- Connects a servo's horn to the printed end plug of an arm tube, and carries the bearings that keep bending off the servo's shaft.
- Datum: the horn's face, z toward the tube, mm.
- Horn: 28 across, 3 thick, eight M2.5 threads on a 22 circle; a central boss 10.6 across, 2 high.
- Bearings: two of 30 × 37 × 4, inner rings 32.2 outside, with a 5 long spacer between them.
- Plug: flat face, four M3 threads on a 19 circle, and a pilot 10.4 across, 2.5 long. Long wells in it let a key reach the horn's screws.
- Load: 5 N m of bending and 6 N m of torque at stall.
- Runs indoors, through ±90°.
- Four a year.

Bending decides the layout: with bearing centres 9 mm apart, 5 N m puts 560 N on each. Both inner rings and the spacer need a 13 mm seat at 30 mm diameter. To save length, the seat starts at z −3, round the horn itself, so the hub adds only 11 mm to the arm.

The skirt is bored 28.03 mm and centres the hub on the horn's rim; its wall is 1 mm. At the other end a 32 mm rim, 1 mm thick, stops the inner ring and stays inside its 32.2 mm.

Four countersunk M3 screws go into the plug from the horn's side, with heads just below the face. Then four M2.5 screws, turned by 45° from them, go through to the horn from the tube's side. At 6 N m the M3 row sees 6 / (4 × 0.0095) = 158 N a screw. Seat, skirt and bore must run true to each other, so 6061 is turned in one chucking and drilled after.

CAD program (FreeCAD, mm):

```python
"""Roll hub. Its skirt centres it on the horn's rim."""

from math import cos, radians, sin

import FreeCAD as App
import Part
from FreeCAD import Vector


def circle_of(d, count, start=0):
    return [(d / 2 * cos(radians(start + 360 * k / count)), d / 2 * sin(radians(start + 360 * k / count))) for k in range(count)]


HORN_D = 28
HORN_T = 3
HORN_CIRCLE = 22
BOSS_D = 10.6
CLEAR = {2: 2.4, 2.5: 2.9, 3: 3.4, 4: 4.5}  # clearance holes
SUNK_HEAD, HEAD_SINK = {2: 4.48, 3: 6.72}, 0.1  # ISO 10642 heads, and how far they lie below the face
EAR_HOLE = 2.7
EDGE = 0.3
ROLL_BEARING, ROLL_SPACER_L = (30, 37, 4, 32.2), 5  # 6706: 5 N m puts 560 N on each, which bears 950 at rest
ROLL_ROWS = (-HORN_T, ROLL_BEARING[2] + ROLL_SPACER_L - HORN_T)  # heights on the hub run from the horn's face
HUB_SHOULDER, HUB_RIM_D, HUB_PILOT = ROLL_ROWS[1] + ROLL_BEARING[2], 32, HORN_D + 0.03
HUB_T, HUB_BORE, HUB_CIRCLE = HUB_SHOULDER + 1, BOSS_D + 0.2, 19
HUB_ON_HORN, HUB_ON_PLUG = circle_of(HORN_CIRCLE, 4, 45), circle_of(HUB_CIRCLE, 4)


def countersink(d, depth, at, along):
    head = SUNK_HEAD[d] / 2 + HEAD_SINK
    bore = Part.makeCylinder(CLEAR[d] / 2, depth, at, along)
    return bore.fuse(Part.makeCone(head, d / 2, head - d / 2, at, along))


def turned(points):
    corners = [Vector(x, 0, z) for x, z in points]
    profile = Part.Face(Part.makePolygon(corners + corners[:1]))
    return profile.revolve(Vector(0, 0, 0), Vector(0, 0, 1), 360)


HUB_OUTSIDE = [(ROLL_BEARING[0] / 2 - EDGE, -HORN_T), (ROLL_BEARING[0] / 2, EDGE - HORN_T), (ROLL_BEARING[0] / 2, HUB_SHOULDER), (HUB_RIM_D / 2, HUB_SHOULDER), (HUB_RIM_D / 2, HUB_T)]
HUB_INSIDE = [(HUB_PILOT / 2 + EDGE, -HORN_T), (HUB_PILOT / 2, EDGE - HORN_T), (HUB_PILOT / 2, 0), (HUB_BORE / 2, 0), (HUB_BORE / 2, HUB_T)]

hub = turned(HUB_OUTSIDE + HUB_INSIDE[::-1])
for x, y in HUB_ON_HORN:
    hub = hub.cut(Part.makeCylinder(EAR_HOLE / 2, HUB_T + 2, Vector(x, y, -1)))
for x, y in HUB_ON_PLUG:
    hub = hub.cut(countersink(3, HUB_T, Vector(x, y, 0), Vector(0, 0, 1)))

result = hub
Part.show(result)
```
